Under a spacecraft's instrument deck, one bracket a year holds a camera that watches the sails, and a stub antenna. Measure sideways from the craft's axis and down from the deck's underside, all in one upright plane. Two M3 screws come down through the deck at 103 and 121 mm. The 110 g camera lies flat against the bracket, centred 146 mm out and 57 mm down and tilted 35°, outer end up, with two M4 threads 20 mm apart along its length. The antenna, 10 g with a 6 mm long M3 stud, starts 179 mm out and 38 mm down and points outward, 8° below level. Launch loads reach 10 g.

Everything lies in one upright plane, so a flat plate does the job without a bend. It hangs edge-on under the deck. The deck's screws enter its top edge, and the antenna's stud enters its outer edge.

Those edge threads set the thickness. At 6 mm an M3 hole keeps 1.5 mm of metal on each side. The threads are 8.5 mm deep for the deck's screws and 8 mm for the stud. The outer edge is cut 8° off upright, so the antenna seats squarely.

Camera and antenna weigh 0.12 kg, or 12 N at 10 g. The neck between tab and camera is about 19 mm wide. Bent across the plate at 34 mm lever, it sees 12 × 34 / (19 × 6² / 6) = 4 MPa.

It is 6061-T6 plate, laser cut, with 4.5 mm camera holes. The small holes are made in a jig.

The model, in FreeCAD:

```python
"""Left bracket. Outward from the craft's axis is -x, and y is height, with the deck's underside at y = 835. The camera lies on the face z = 6."""

import math
import FreeCAD as App
import Part
from FreeCAD import Vector

COARSE = {2: 0.4, 2.5: 0.45, 3: 0.5, 4: 0.7, 5: 0.8, 6: 1, 8: 1.25, 10: 1.5}
CLEAR = {2: 2.4, 2.5: 2.9, 3: 3.4, 4: 4.5, 5: 5.5, 6: 6.6, 8: 9, 10: 11}
SIDES = (-1, 1)


def blind_tap(mouth, out, d, depth):
    """The metal that a blind thread takes away, with three pitches of core hole under it; out points out of the metal."""
    pitch = COARSE[d]
    bottom = depth + 3 * pitch
    thread = Part.makeCylinder(d / 2, depth + 1, mouth - out * depth, out)
    core = Part.makeCylinder((d - pitch) / 2, depth, mouth - out * bottom, out)
    return thread.fuse(core)


def outline(*points):
    """A flat outline from corners (x, y) or (x, y, radius)."""
    corners = [Vector(p[0], p[1], 0) for p in points]
    arcs = []
    ends = []  # where the outline enters and leaves each corner
    for i, point in enumerate(points):
        corner = corners[i]
        if len(point) == 2:
            ends.append((corner, corner))
            continue
        radius = point[2]
        back = (corners[i - 1] - corner).normalize()
        ahead = (corners[(i + 1) % len(corners)] - corner).normalize()
        half = back.getAngle(ahead) / 2
        start = corner + back * (radius / math.tan(half))
        end = corner + ahead * (radius / math.tan(half))
        middle = corner + (back + ahead).normalize() * (radius / math.sin(half) - radius)
        arcs.append((i, Part.Arc(start, middle, end).toShape()))
        ends.append((start, end))
    arcs = dict(arcs)
    edges = []
    for i in range(len(points)):
        if i in arcs:
            edges.append(arcs[i])
        edges.append(Part.LineSegment(ends[i][1], ends[(i + 1) % len(ends)][0]).toShape())
    return Part.Face(Part.Wire(edges))


TOP_Z = 835
BRACKET_T = 6
LEFT_CAMERA_AT = (-146, 778)
LEFT_CAMERA_TILT = -35
LEFT_BRACKET = [(-128, TOP_Z), (-96, TOP_Z), (-96, 806, 4), (-122, 796, 4), (-122, 764, 6), (-140, 758, 6), (-164, 784, 4), (-178, 790), (-180, 804), (-128, 814, 6)]
LEFT_BRACKET_THREADS = [blind_tap(Vector(x, TOP_Z, BRACKET_T / 2), Vector(0, 1, 0), 3, 8.5) for x in (-121, -103)]
LEFT_CAMERA_PLACE = App.Placement(Vector(*LEFT_CAMERA_AT, 0), App.Rotation(Vector(0, 0, 1), LEFT_CAMERA_TILT))
CAMERA_SCREWS = [Vector(side * 10, 0, -1) for side in SIDES]
LEFT_CAMERA_HOLES = [Part.makeCylinder(CLEAR[4] / 2, BRACKET_T + 2, LEFT_CAMERA_PLACE.multVec(screw)) for screw in CAMERA_SCREWS]
WHIP_OUT = App.Rotation(Vector(0, 0, 1), 8).multVec(Vector(-1, 0, 0))
WHIP_SEAT = blind_tap(Vector(-179, 797, BRACKET_T / 2), WHIP_OUT, 3, 8)


def bracket(points, holes):
    part = outline(*points).extrude(Vector(0, 0, BRACKET_T))
    return part.cut(holes)


result = bracket(LEFT_BRACKET, LEFT_CAMERA_HOLES + LEFT_BRACKET_THREADS + [WHIP_SEAT])
Part.show(result)
```
